A child's skateboard wheel needs a soft, quiet tread on its polypropylene hub. The hub is 25 mm wide, with a barrel 26 mm across at its ends. In its middle a 3 mm web, pierced by eight 3 mm holes, carries a rim 39 mm across and 13 mm wide.

The tread must be 50 mm across, which sets the board's height, and stay within the hub's width, because a fixed part stands 0.5 mm beyond the inboard end. It takes up to 400 N, and it leans about 17° against the deck in turns. Paving is rough and dusty, at 0 to 40 °C. Production is 400,000 a year.

Polyurethane wears well on paving and is soft enough at 80 Shore A to run quietly. It bonds poorly to polypropylene, so the tyre is moulded over the hub: it fills the channels on both sides of the web and joins through the eight holes, which locks it against spinning and peeling.

Over the rim the tread is (50 − 39) / 2 = 5.5 mm thick, to cushion the ride while the rim carries the load. The mould parts round the middle of the tread, at a ridge 0.1 mm high, and each half falls away from it by 2.6° to release. Shoulders of 7.5 mm radius let the wheel roll over edges and lean without a sharp corner near the deck.

The tyre is 25 mm wide, no more than the hub. Next to the barrel its faces are dished by 1.5 mm, so the hub's ends stand clear and the mould can shut on them.

The model, in CadQuery:

```python
"""Tyre."""

from math import radians, tan
import cadquery as cq

DRAFT, PIN_DRAFT = 1, 0.6
WHEEL_D, WHEEL_W, SHOULDER_R, CROWN, SEAM, DISH, HUB_D = 50, 25, 7.5, 3, 0.1, 1.5, 26
HUB_SEAT, HUB_LEAD, HUB_BORE, HUB_WEB = 21.8, 0.4, 18.5, 3  # the seat's size is its mean
RIM_D, RIM_W, RIM_T, KEY_D, KEYS = 39, 13, 2, 3, 8
BEARING_D = 22
BEARING_W = 7
SPACER_L = 10


def slope(angle):
    return tan(radians(angle))


def make_hub():
    """The hub: two press seats for bearings 608, and a rim inside the tyre, on a web pierced by the keying holes."""
    w, web, rim, lean = WHEEL_W / 2, HUB_WEB / 2, RIM_W / 2, slope(DRAFT)
    inner, taper = RIM_D / 2 - RIM_T, BEARING_W / 2 * slope(PIN_DRAFT)
    half = [(HUB_BORE / 2, 0), (HUB_BORE / 2 + SPACER_L / 2 * lean, SPACER_L / 2), (HUB_SEAT / 2 - taper, SPACER_L / 2),
            (HUB_SEAT / 2 + taper, w - HUB_LEAD), (BEARING_D / 2 + HUB_LEAD, w), (HUB_D / 2, w), (HUB_D / 2 + w * lean, web),
            (inner - rim * lean, web), (inner, rim), (RIM_D / 2 - rim * lean, rim), (RIM_D / 2, 0)]
    hub = (
        cq.Workplane("XZ")
        .polyline(half + [(r, -z) for r, z in half[-2:0:-1]])
        .close()
        .revolve(360, (0, 0, 0), (0, 1, 0))
    )
    keys = (
        cq.Workplane("XY")
        .polarArray((HUB_D / 2 + inner) / 2, 0, 360, KEYS)
        .circle(KEY_D / 2)
        .extrude(w, both=True)
    )
    return hub.cut(keys)


r, w = WHEEL_D / 2, WHEEL_W / 2
lip, shoulder = HUB_D / 2 + 1 + DISH, r - w * slope(CROWN)
half = [(HUB_D / 2, w - DISH), (HUB_D / 2 + 1, w - DISH), (lip, w), (shoulder, w), (r - SEAM, SEAM)]

section = cq.Sketch().polygon(half + [(r, 0)] + [(x, -z) for x, z in half[::-1]] + half[:1])
for x, size in [(lip, 2), (shoulder, SHOULDER_R)]:
    for z in (w, -w):
        corner = cq.selectors.NearestToPointSelector((x, z, 0))
        section = section.vertices(corner).fillet(size).reset()

tyre = cq.Workplane("XZ").placeSketch(section).revolve(360, (0, 0, 0), (0, 1, 0))

result = tyre.cut(make_hub())
```
